Four posts hold a standard servo above the flat plate of a robot claw, 6,000 posts a year. The servo's height is critical: its cover and horn pass the plate by tenths of a millimetre.
- Plate: 3 mm thick, with a clearance hole for an M3 x 8 screw from below.
- Servo ear: plastic, 2.5 mm thick, with a 4.5 mm hole. Its lower face must sit 8.6 mm above the plate.
- From above, an M3 x 6 screw with a 0.5 mm washer holds the ear.
- The servo's cover stands 4.15 mm from the post's axis.
- At stall the servo twists with 1.08 N m. The pairs of posts are 48.5 mm apart, so each post takes about 11 N sideways.
- The plastic ear must not be crushed, or creep and loosen, when a pupil overtightens the screw.

A round piece with an exact shoulder height and a thread is a lathe job, from 6061-T6 bar. The body is 6 mm across, which leaves 1.15 mm to the servo's cover, and 8.6 mm long to the shoulder.

The ear needs protection from the screw, so the post goes on through it as a 4.4 mm spigot, 2.45 mm long. That's 0.05 less than the ear. The washer seats on metal and only nips the plastic, however hard the screw is turned.

The M3 thread runs right through, 11.05 mm in all. The lower screw enters 5 mm and the upper one 5.5, so they don't meet.

Sideways, 11 N at 8.6 mm gives 95 N mm on a 6 mm post with a 3 mm bore: 5 MPa. The foot has a 0.3 mm chamfer and the spigot 0.2, to lead it into the ear.

CAD program (CadQuery, mm):

```python
"""Servo post. Tapped M3 through; the servo's ear lies on the shoulder, round the spigot."""

import cadquery as cq

M3 = 3
EDGE = 0.3                   # chamfer on turned pieces
EAR_T = 2.5
EAR_HOLE = 4.5
POST_D = 6
POST_L = 8.6
SPIGOT_D, SPIGOT_EDGE = EAR_HOLE - 0.1, 0.2      # a post's end in the servo's ear
SPIGOT_L = EAR_T - 0.05      # the screw's washer seats on the spigot and only nips the plastic

result = (
    cq.Workplane("XY")
    .circle(POST_D / 2)
    .extrude(POST_L)
    .faces("<Z")
    .edges()
    .chamfer(EDGE)
    .faces(">Z")
    .workplane()
    .circle(SPIGOT_D / 2)
    .extrude(SPIGOT_L)
    .faces(">Z")
    .edges()
    .chamfer(SPIGOT_EDGE)
    .faces(">Z")
    .workplane()
    .hole(M3)
)
```
